Cladding for the left side of a machine base. An electrical cabinet hangs against its outside, and the cables pass through it.

Datum: middle of the gap between two legs, at the top of the lower sill, in the legs' outer face. x runs to the front, y inward, z up.
- Gap between the legs: 1,050 mm. Deck underside: z 685.
- Sill: 50 mm deep, M5 threads in its top at x ±400, y 25. Fillet welds, about 3 mm for the 3 mm tube wall, run across its top at both legs.
- Upper rail: face set back to y 1.5, M5 threads at x -442, 150 and 442, z 665. The last two also carry the cabinet.
- Cabinet's cable port: 80 mm, at x 248, z 557. The rim of its grommet is 88 mm across and stands 2 mm out toward the base.
- Apart from screw heads, the cladding may not stand out past the legs' face.
- Dry room, wiped daily. Yearly need: 12.

The rail is set back by 1.5 mm, so a 1.5 mm sheet ends flush with the legs. I choose stainless 304, laser-cut and bent once: it stays bare and can be wiped.

The sheet is 1,046 mm wide, which leaves 2 mm at each leg, and stops 2 mm under the deck. At the foot a flange turns 38 mm inward and stands on the sill. It carries the panel's weight while the screws go in, and its two holes meet the threads at y 25. At the sheet's full width its ends would run onto the welds at the legs: 2 mm from the leg a 3 mm weld is still 1 mm high, and the top holes give only 0.75 mm. So the flange and its bend stop 8 mm short of the sheet at each end, at 1,030 mm, and clear such a weld by 7 mm. Beside the bend the sheet is cut 1.5 mm higher, so that it doesn't tear there.

Three holes at the top match the rail. Two of them let the cabinet's screws through, so the cabinet clamps the panel to the rail and no load hangs on the sheet. All screw holes are 6.5 mm for M5, to take up the tolerance of a welded frame. The cable hole is 100 mm, 10 mm clear of the port and 6 mm clear of its grommet's rim all round, so that its raw edge stays away from the cables.

The part in CadQuery (millimetres):

```python
"""Left panel."""

import cadquery as cq

LOOSE = 6.5  # for M5 across bends and in long panels
THIN = 1.5
WELD_ROOM = 8  # from the sheet's edge to the flange's end, for the welds across the sill
BASE_D = 1150
TUBE = 50
TOP_TUBE = 40
DECK_Z = 850
DECK_T = 20
FRAME_Z = DECK_Z - DECK_T
SIDE_SPAN = BASE_D - 2 * TUBE
SILL_Z = 120
TOP_RAIL_Z = FRAME_Z - TOP_TUBE / 2
SILL_TOP = SILL_Z + TUBE / 2
SIDE_SILL_SCREWS = (-400, 400)
PANEL_SCREWS = (-442, 442)
CABINET_SCREWS = (150, PANEL_SCREWS[1])
CABINET_AT = (-650, -548, 92)
CABINET_PORT = (300, 610)


def base_panel(span, top_screws, foot_screws, foot=SILL_TOP):
    """Cladding between two legs, standing on a flange that is folded inward."""
    width = span - 4
    flange = width - 2 * WELD_ROOM
    bottom, top = 3 * THIN, FRAME_Z - foot - 2
    sheet = (
        cq.Workplane("XZ", origin=(0, THIN, 0))
        .moveTo(0, (bottom + top) / 2)
        .rect(width, top - bottom)
        .pushPoints([(x, TOP_RAIL_Z - foot) for x in top_screws])
        .circle(LOOSE / 2)
        .extrude(THIN)
    )
    end = 2 * THIN + 35
    fold = (
        cq.Workplane("YZ")
        .moveTo(0, 4 * THIN)  # leaves a relief at each end of the bend
        .lineTo(0, 2 * THIN)
        .tangentArcPoint((2 * THIN, 0), relative=False)
        .lineTo(end, 0)
        .lineTo(end, THIN)
        .lineTo(2 * THIN, THIN)
        .tangentArcPoint((THIN, 2 * THIN), relative=False)
        .lineTo(THIN, 4 * THIN)
        .close()
        .extrude(flange / 2, both=True)
    )
    foot_holes = (
        cq.Workplane("XY")
        .pushPoints([(x, TUBE / 2) for x in foot_screws])
        .circle(LOOSE / 2)
        .extrude(THIN)
    )
    return sheet.union(fold).cut(foot_holes)


panel = base_panel(SIDE_SPAN, (*PANEL_SCREWS, CABINET_SCREWS[0]), SIDE_SILL_SCREWS)
cable_way = (
    cq.Workplane("XZ", origin=(0, THIN, 0))
    .moveTo(-CABINET_AT[1] - CABINET_PORT[0], CABINET_AT[2] + CABINET_PORT[1] - SILL_TOP)
    .circle(100 / 2)
    .extrude(THIN)
)

result = panel.cut(cable_way)
```
